In each fork a push rod turns a rocker that presses the load rollers to the floor. Design the pin that joins rod and rocker.

All widths are symmetrical about the fork's working plane. The rocker has two ears, 10 mm thick, 104 over their outsides, with reamed bores of 20 and an outer radius of 17. Between them lies the rod's eye, 83 long, with a lined bush of 20 x 25 at each end. Fork spars stand outside the ears, 108 apart.

The rod pushes with up to 33 kN and swings 53° against the rocker. The pin must turn in the bushes, not in the ears. A fitter must be able to remove it with a punch once the linkage is on the bench. Yearly need: 400.

Only 2 mm is free between ear and spar, too little for a head or a circlip. The pin is therefore a plain bar, 104 mm long and flush with the ears. One 4 mm spring pin through an ear keeps it from sliding and turning.

The cross hole lies 47 mm from the middle, in the centre of one ear. Bending is highest further in, so the hole doesn't weaken the pin there. It goes right through the 20 mm diameter: a spring pin 16 long can be driven on until it lies wholly inside the pin, which then slides out.

Half the load acts over 18 mm from bush to ear: 16.5 kN x 18 mm / 785 mm³ = 378 MPa. That is too much for structural steel, so I use 42CrMo4. The pin is turned, induction-hardened where the bushes run, ground to 19.96 and blackened.

The model, in CadQuery:

```python
"""Rod pin. It slides out once its spring pin is driven on into it, clear of the ear."""

import cadquery as cq

SPAR_GAP = 108
PIN_D = 20
PIN_PLAY = 0.04
SPRING_PIN_D = 4
ROCKER_T = 10
ROCKER_W = SPAR_GAP - 4
ROD_PIN_HOLE = (ROCKER_W - ROCKER_T) / 2

spring_pin_hole = (
    cq.Workplane("XZ")
    .moveTo(0, ROD_PIN_HOLE)
    .circle(SPRING_PIN_D / 2)
    .extrude(PIN_D, both=True)
)

pin = (
    cq.Workplane("XY")
    .circle((PIN_D - PIN_PLAY) / 2)
    .extrude(ROCKER_W / 2, both=True)
    .edges("%CIRCLE and (>Z or <Z)")
    .chamfer(1)
    .cut(spring_pin_hole)
)

result = pin
```
